- Carries one corner of a welding robot's floor stand, levels it and ties it to the floor.
- Datum: the outer corner of the stand's frame. Two square tubes, 90 mm wide, run inward from it at a right angle. The foot is welded under them.
- Floor anchor: M16, inside the frame, where nobody trips over it.
- Levelling screw: M16, turned from above, outside the frame.
- Once level, the foot is shimmed beside the anchor, and only then bolted down.
- Load at a corner when the arm runs into its end stop: 3.5 kN down or 2.5 kN up.
- Workshop floor, uneven, with spatter and dust.
- 1,600 a year.

The foot has to reach both ways from the tubes: inward to the anchor and outward to the levelling screw. A flat plate of 165 × 285 mm does that. It is laser-cut from S235, which welds readily to the frame, with 15 mm corners.

The anchor's 18 mm hole lies 118 and 140 mm inside the frame's outer faces, so its edge is 19 mm clear of the nearer tube. That leaves room for a nut and washer. The levelling thread lies 58 mm outside the frame, where a key reaches it.

There, 3.5 kN bends the plate with 203 N m; the pull of the tightened anchor goes into the shims. On 165 × 20 mm that is 18 MPa. Half the thickness would still hold at 74 MPa, but the M16 thread would be only 10 mm long. At 20 mm it has 1.25 diameters and needs no welded nut.

The model, in build123d:

```python
"""Foot. The origin is the middle of its underside. The frame's outer corner stands on its top at (62, -38), and the tubes run from there toward -x and +y."""

import math
from typing import NamedTuple
from build123d import *

CLEAR = {3: 3.4, 4: 4.5, 5: 5.5, 6: 6.6, 8: 9, 10: 11, 12: 13.5, 16: 18}


def outline(points):
    """A face in XY through (x, y) or (x, y, corner radius)."""
    area = sum(a[0] * b[1] - b[0] * a[1] for a, b in zip(points, points[1:] + points[:1]))
    points, edges, corners = points if area > 0 else points[::-1], [], []
    for k, p in enumerate(points):
        at = Vector(*p[:2])
        if len(p) < 3 or not p[2]:
            corners.append([at])
            continue
        a, b = ((Vector(*q[:2]) - at).normalized() for q in (points[k - 1], points[(k + 1) % len(points)]))
        half = math.radians(a.get_angle(b)) / 2
        corners.append([at + a * (p[2] / math.tan(half)), at + (a + b).normalized() * (p[2] / math.sin(half) - p[2]), at + b * (p[2] / math.tan(half))])
    for corner, following in zip(corners, corners[1:] + corners[:1]):
        if len(corner) == 3:
            edges.append(Edge.make_three_point_arc(*corner))
        if (corner[-1] - following[0]).length > 1e-6:
            edges.append(Edge.make_line(corner[-1], following[0]))
    return Face(Wire(edges))


def box_outline(x0, x1, y0, y1, r=0):
    return [(x0, y0, r), (x1, y0, r), (x1, y1, r), (x0, y1, r)]


class Panel(NamedTuple):
    """One flat of a sheet piece. A fold is (start, end, angle, panel): it lies to the left of that edge, with its x along it."""
    points: list
    holes: list = []  # (x, y, diameter), or (x, y, width, length along x, angle) for a slot, with a corner radius after them for a window
    tapped: list = []  # (x, y, thread)
    folds: list = []


class Sheet(NamedTuple):
    thickness: float
    panel: Panel
    radius: float = 0


def fold_place(start, end):
    return Pos(*start) * Rot(0, 0, math.degrees(math.atan2(end[1] - start[1], end[0] - start[0])))


def panels(sheet, panel=None, at=Location()):
    """Each flat with its place in the folded piece."""
    panel = panel or sheet.panel
    yield panel, at
    for start, end, angle, child in panel.folds:
        axis = sheet.thickness + sheet.radius if angle > 0 else -sheet.radius
        yield from panels(sheet, child, at * fold_place(start, end) * Pos(0, 0, axis) * Rot(angle, 0, 0) * Pos(0, 0, -axis))


FOOT_T = 20
FOOT_W = 165
FOOT_L = 285
FOOT_SCREW = (45, -96)
FOOT_ANCHOR = (-56, 102)  # for an M16 floor anchor, inside the frame
FOOT = Sheet(FOOT_T, Panel(box_outline(-FOOT_W / 2, FOOT_W / 2, -FOOT_L / 2, FOOT_L / 2, 15), [(*FOOT_ANCHOR, CLEAR[16])], [(*FOOT_SCREW, 16)]))
sheet = FOOT

solids = []
for panel, at in panels(sheet):
    with BuildSketch() as flat:
        add(outline(panel.points))
        for x, y, d, *slot in panel.holes + panel.tapped:
            with Locations((x, y)):
                if slot[2:]:
                    RectangleRounded(slot[0], d, slot[2], slot[1], mode=Mode.SUBTRACT)
                elif slot:
                    SlotOverall(slot[0], d, slot[1], mode=Mode.SUBTRACT)
                else:
                    Circle(d / 2, mode=Mode.SUBTRACT)
    solids.append(at * Solid.extrude(flat.sketch.face(), (0, 0, sheet.thickness)))
    for start, end, angle, _ in panel.folds:
        edge = Plane.XZ * outline(box_outline(0, math.dist(start, end), 0, sheet.thickness))
        axis = Axis((0, 0, sheet.thickness + sheet.radius), (1, 0, 0)) if angle > 0 else Axis((0, 0, -sheet.radius), (-1, 0, 0))
        solids.append(at * fold_place(start, end) * Solid.revolve(edge, abs(angle), axis))
with BuildPart() as piece:
    add(solids)

result = piece.part
```
